- Sets the apparent size and position of sixteen infrared sources (or detectors) in a safety light curtain. Whatever error it has becomes an aiming error.
- Lenses of 16.5 mm focal length stand in front. Each beam may spread 2.5° each way at most, with all errors included.
- Beams: every 10 mm along y, from −75 to 75, at x 0. The LED chips behind are 1 mm wide.
- It lies on the floor of a trough 10.2 mm wide in a 160 mm module, on three 1.5 mm pins at x 0, y 0 and ±50.
- Two further 1.5 mm pins, from the part above, must pass freely at y ±20.
- Stray light must not bounce off it. −10 to 55 °C.
- Nobody adjusts it in assembly. Yearly need: 20,000.

An opening of 0.9 mm gives atan(0.45/16.5) = 1.6° each way, which leaves 0.9° for play, heat and the lens. It is also smaller than the 1 mm chip, so the hole and not the chip defines the source.

The plate is stamped from 0.2 mm stainless 304 and blackened against reflections. A compound die punches apertures, pin holes and outline in one stroke, so their relative positions come from the tool and repeat over all 20,000.

The middle pin hole is round, 1.55 mm on a 1.5 mm pin: 0.025 mm of shift each way is under 0.1° of aim. The holes at ±50 are slots of the same width, 2.15 mm long, so they hold the plate straight while it grows lengthwise. Plain 2.2 mm holes at ±20 pass the other part's pins without touching them.

At 9.8 × 159.6 mm it stays clear of the trough's walls and within the module.

CAD program (CadQuery, mm):

```python
"""Aperture plate."""

import cadquery as cq

PITCH = 10
BEAMS = 16
MODULE_L = PITCH * BEAMS
STRIP_L, STRIP_R = MODULE_L - 0.4, 1
BEAM_SPOTS = [(0, (i - (BEAMS - 1) / 2) * PITCH) for i in range(BEAMS)]
FOIL_T = 0.2
APERTURE_D, APERTURE_W = 0.9, 9.8  # beam half angle 1.6 degrees, 2.4 with all play and heat
SLOT_TRAVEL = 0.6
PINS, SEPARATOR_PINS = [(0, -50), (0, 0), (0, 50)], [(0, -20), (0, 20)]
PIN_HOLE = 1.55
PIN_PASSAGE = 2.2


def locating_holes(spots, d):
    """Round at a strip's middle; slots toward its ends take up tolerance and heat."""
    return (
        cq.Workplane("XY")
        .pushPoints([(x, y) for x, y in spots if abs(y) <= PITCH])
        .circle(d / 2)
        .extrude(FOIL_T)
        .pushPoints([(x, y) for x, y in spots if abs(y) > PITCH])
        .slot2D(SLOT_TRAVEL + d, d, 90)
        .extrude(FOIL_T)
    )


plate = (
    cq.Workplane("XY")
    .rect(APERTURE_W, STRIP_L)
    .extrude(FOIL_T)
    .edges("|Z")
    .fillet(STRIP_R)
    .faces(">Z")
    .workplane(origin=(0, 0, FOIL_T))
    .pushPoints(BEAM_SPOTS)
    .hole(APERTURE_D)
    .cut(locating_holes(PINS, PIN_HOLE))
    .pushPoints(SEPARATOR_PINS)
    .hole(PIN_PASSAGE)
)

result = plate
```
